Camera, lamp, range finder and infrared receiver of a floor robot must keep their aim relative to each other. One part holds them all behind the front window.

Origin on the floor under the robot's centre, nose toward −y, z up, mm.
- Feet: two chassis posts, tops at z = 29, at (±29, −119.6), for 2.2 screws.
- Window frame: its back lies in the plane y = −128, with screws from the rear at x = ±38.4, z = 38.75 and 64.75.
- Range finder: centre (7, 51.75) in x and z, two M2 screws 36 apart.
- Camera (−29, 46.5), lamp (−29, 62.4), receiver (−20.3, 54.5), bonded on; all leads leave to the rear.
- A circuit board starts at y = −124, at z = 38.
- The optics weigh about 40 g, centred near z = 52. A knock brakes the robot at 30 m/s².
- 50,000 a year.

Only 4 mm lies between the window frame and the board, and a moulded plate stiff enough for steady aim would fill most of it. Sheet steel 1 mm thick leaves 3 mm for the leads.

The bracket is a flat plate 84 mm wide and 40 mm high. Every optical part sits against the same face, so their aim depends on one flat surface. Two tabs, 12 mm wide, are bent rearward at the foot and lie on the posts.

In a knock the optics and the plate's own 25 g push with 0.065 kg × 30 m/s² = 1.95 N, 22 mm above the bends. Two tabs share 43 N·mm, which makes about 11 MPa. Over the 10 mm from plate to screws they bend by 0.001 rad, or 0.06°: the plate hardly moves.

Holes of 5 mm behind camera and lamp, 8 mm behind the range finder and 3 mm behind the receiver pass the leads. The outline, the holes and both bends, with an inside radius equal to the thickness, come from one progressive die. The strip is already galvanised.

The part in CadQuery (millimetres):

```python
"""Optics bracket, drawn lying on its front face: x is the robot's, y points down and z to the rear.
The origin is at (0, -128, 31) in the robot. The upright plate is called the foot here."""

import cadquery as cq

LEFT, RIGHT = 1, -1
SIDES = (LEFT, RIGHT)
CLEAR_D = 2.4
WINDOW_Z = 51.75
BEZEL_BACK = -128
BEZEL_SCREWS = [(38.4, 13), (38.4, -13)]
LENS_X = -29
LAMP_Z = 62.4
CAMERA_Z = 46.5
LIDAR_X, LIDAR_SCREW_GAP, RECEIVER = 7, 36, (-20.3, 54.5)
OPTICS_FOOT, OPTICS_FOOT_Z = (29, -119.6), 29
BEZEL_UP = WINDOW_Z - OPTICS_FOOT_Z - 2
OPTICS_BRACKET = dict(t=1, foot=(-42, 42, -41), tabs=[(x - 6, x + 6, 11) for x in (-OPTICS_FOOT[0], OPTICS_FOOT[0])],
                      holes=[(CLEAR_D, s * x, -BEZEL_UP - z) for x, z in BEZEL_SCREWS for s in SIDES] + [(2.2, LIDAR_X + s * LIDAR_SCREW_GAP / 2, -BEZEL_UP) for s in SIDES]
                      + [(8, LIDAR_X, -BEZEL_UP), (3, RECEIVER[0], OPTICS_FOOT_Z + 2 - RECEIVER[1])] + [(5, LENS_X, OPTICS_FOOT_Z + 2 - z) for z in (LAMP_Z, CAMERA_Z)],
                      tab_holes=[(CLEAR_D, s * OPTICS_FOOT[0], OPTICS_FOOT[1] - BEZEL_BACK - 2) for s in SIDES])


def stamping(t, foot, holes_in_foot, tabs, tab_holes):
    """A foot with tabs bent up along x; the bend begins at y = 0 and its inside radius is the thickness."""
    x0, x1, y0 = foot
    part = cq.Workplane("XY", origin=(x0, y0, 0)).box(x1 - x0, -t - y0, t, centered=False)
    for x0, x1, length in tabs:
        tab = (
            cq.Workplane("YZ", origin=(x0, 0, 0))
            .moveTo(-t, 0)
            .lineTo(0, 0)
            .tangentArcPoint((2 * t, 2 * t), relative=False)
            .lineTo(2 * t, 2 * t + length)
            .lineTo(t, 2 * t + length)
            .lineTo(t, 2 * t)
            .tangentArcPoint((0, t), relative=False)
            .lineTo(-t, t)
            .close()
            .extrude(x1 - x0)
            .edges("|Y").edges(">Z").fillet(1)
        )
        part = part.union(tab)
    for d, x, y in holes_in_foot:
        part = part.cut(cq.Workplane("XY").center(x, y).circle(d / 2).extrude(t))
    for d, x, s in tab_holes:
        part = part.cut(cq.Workplane("XZ").center(x, 2 * t + s).circle(d / 2).extrude(-3 * t))
    return part


result = stamping(*(OPTICS_BRACKET[k] for k in ('t', 'foot', 'holes', 'tabs', 'tab_holes')))
```
